- Holds two cables where they cross a robot's turret and follow its arm.
- The cables are round, 7.5 mm in diameter, and run side by side with 10 mm between centres.
- Each mounting face is flat and at least 37 mm wide across the cables, with two M4 threads 14 mm to either side of the middle.
- The joints next to the clamps move, so the cables tug and flex there. Their jackets must not be cut or crushed; one carries video.
- Rain, dirt and frost down to −15 °C.
- Cables already fitted with plugs must go in and out.
- Three holding places on each robot, 180 a year.

Plugs are too large to thread through a hole, so the clamp has to split along the cables. I make both halves alike: one lies on the mounting face, and the other is turned over on top. One milling program then serves all 360 pieces.

The material is acetal, which is smooth against the jackets and doesn't corrode. Each half is 37 mm wide, like the narrowest face below it, 14 mm long and 8 mm high. Its two half-round grooves have the cable's own 7.5 mm diameter, so the halves meet before they can crush a jacket. How firmly they hold a tugged cable is to be tested.

Behind each groove 4.25 mm of material remains. Two 4.5 mm holes take the M4 screws through both halves, 3 mm clear of the grooves.

A cable that flexes over a square edge will chafe and can cut its jacket, so both ends of each groove are rounded to a radius of 1 mm. That leaves 0.5 mm between the two grooves and 3.25 mm behind each at the end faces, and 12 mm of each groove's length at the full 7.5 mm diameter to hold the cable.

The part in CadQuery (millimetres):

```python
"""Cable clamp."""

import cadquery as cq

CLEAR = {2.5: 2.9, 3: 3.4, 4: 4.5, 5: 5.5, 6: 6.6, 8: 9}
BAR_W = 37
CLAMP_HALF, CLAMP_SCREW, CLAMP_CABLE, ARM_CABLE = 8, 14, 5, 7.5

grooves = (
    cq.Workplane("YZ")
    .pushPoints([(-CLAMP_CABLE, 0), (CLAMP_CABLE, 0)])
    .circle(ARM_CABLE / 2)
    .extrude(7, both=True)
)

clamp = (
    cq.Workplane("XY")
    .box(14, BAR_W, CLAMP_HALF, centered=(True, True, False))
    .edges("|X and >Z")
    .fillet(1)
    .cut(grooves)
)
groove_ends = clamp.edges("%CIRCLE").edges(cq.selectors.RadiusNthSelector(-1))
clamp = groove_ends.fillet(1)  # the cables flex over them
clamp = (
    clamp.faces(">Z")
    .workplane(origin=(0, 0, CLAMP_HALF))
    .pushPoints([(0, -CLAMP_SCREW), (0, CLAMP_SCREW)])
    .hole(CLEAR[4])
)

result = clamp
```
